This seals the joint between an air pump's cast end cover and its plastic filter cover. Take the shaft as origin, with x positive toward the inlet side.

Both covers share one outline: a circle of radius 50 mm at the origin and one of radius 21 mm at x = -68, joined by tangents. The casting's rim is 2.6 mm wide at the joint, as draft takes 0.4 mm off its outside. A dividing wall from x = 17 to 20 parts outlet (0.59 bar) from inlet.

Five M4 screws sit at (-83, 0), (-43, ±28) and (13.5, ±41.5). Each passes a solid collar 6.4 mm across, which sets the closed joint at 2.3 mm. Clean air returns through a 5 mm passage at (-68, 0), in a boss of the casting as high as its rim. Two 3 mm pins in the filter cover, at (-68, ±4.5), end level with that cover's rim and press the gasket on this boss.

A felt filter lies in the outlet chamber, 0.3 mm inside its walls, from x = -61.5 and clear of the 11.4 mm screw bosses. It must be held all round its edge, so no air slips past. The air is warm and dusty; 40,000 a year.

I cut it from 3 mm nitrile sheet with a steel-rule die. The collars stop the joint at 2.3 mm, so the rubber is squeezed by 0.7 mm, or 23 %, however hard the screws are driven.

It has two windows. The one over the outlet stops 4 mm inside the felt's edge all round, also about the screw bosses. The felt is bonded under that lap, and the air pressure pushes the two together. The inlet window starts at x = 23, so a band about 10 mm wide covers the dividing wall.

Round the inlet the rim is 6 mm wide, over twice the casting's, to allow for some misplacement.

The screw holes are 6.6 mm, to pass the collars. The 5 mm hole for clean air has solid rubber all round it, which the cover's two pins hold down on the boss, so unfiltered air can't reach it. The narrowest land, outside the end screw, is 2.7 mm.

The part in CadQuery (millimetres):

```python
"""Pump gasket."""

from math import sqrt
import cadquery as cq

SIDES = (-1, 1)  # signs of y for the paired screws
PUMP_R = 50
LOBE_X = -68
LOBE_R = 21
DIVIDER_X = 17
END_WALL = 3
RUBBER_T = 3
END_BOSS = 11.4
COLLAR_D = 6.4
LID_SCREWS = [(-83, 0), *[(x, side * y) for x, y in ((-43, 28), (13.5, 41.5)) for side in SIDES]]
FELT_LAP = 4  # the output filter is bonded under the gasket by this much, all round


def egg(inset=0, x0=-200, x1=200, corner=0):
    """Outline of the pump's covers, or the part of it between x0 and x1."""
    big, small = PUMP_R - inset, LOBE_R - inset
    # direction from each centre to its tangent point
    c = (big - small) / LOBE_X
    s = sqrt(1 - c**2)
    outline = (
        cq.Workplane("XY")
        .moveTo(big * c, -big * s)
        .threePointArc((big, 0), (big * c, big * s))
        .lineTo(LOBE_X + small * c, small * s)
        .threePointArc((LOBE_X - small, 0), (LOBE_X + small * c, -small * s))
        .close()
        .extrude(RUBBER_T)
    )
    window = cq.Workplane("XY").center((x0 + x1) / 2, 0).rect(x1 - x0, 200).extrude(RUBBER_T)
    outline = outline.intersect(window)
    if corner:
        outline = (
            outline.edges("|Z")
            .filter(lambda e: min(abs(e.Center().x - x0), abs(e.Center().x - x1)) < 0.01)
            .fillet(corner)
        )
    return outline


def filter_outline(inset=0):
    bosses = (
        cq.Workplane("XY")
        .pushPoints(LID_SCREWS)
        .circle(END_BOSS / 2 + 0.3 + inset)
        .extrude(RUBBER_T)
    )
    return egg(END_WALL + 0.3 + inset, LOBE_X + 6.5 + inset, DIVIDER_X - 0.3 - inset, 3).cut(bosses)


gasket = (
    egg()
    .cut(filter_outline(FELT_LAP))
    .cut(egg(6, x0=DIVIDER_X + END_WALL + 3, corner=3))
    .faces(">Z")
    .workplane(origin=(0, 0, 0))
    .pushPoints(LID_SCREWS)
    .hole(COLLAR_D + 0.2)
    .pushPoints([(LOBE_X, 0)])
    .hole(5)
)

result = gasket
```
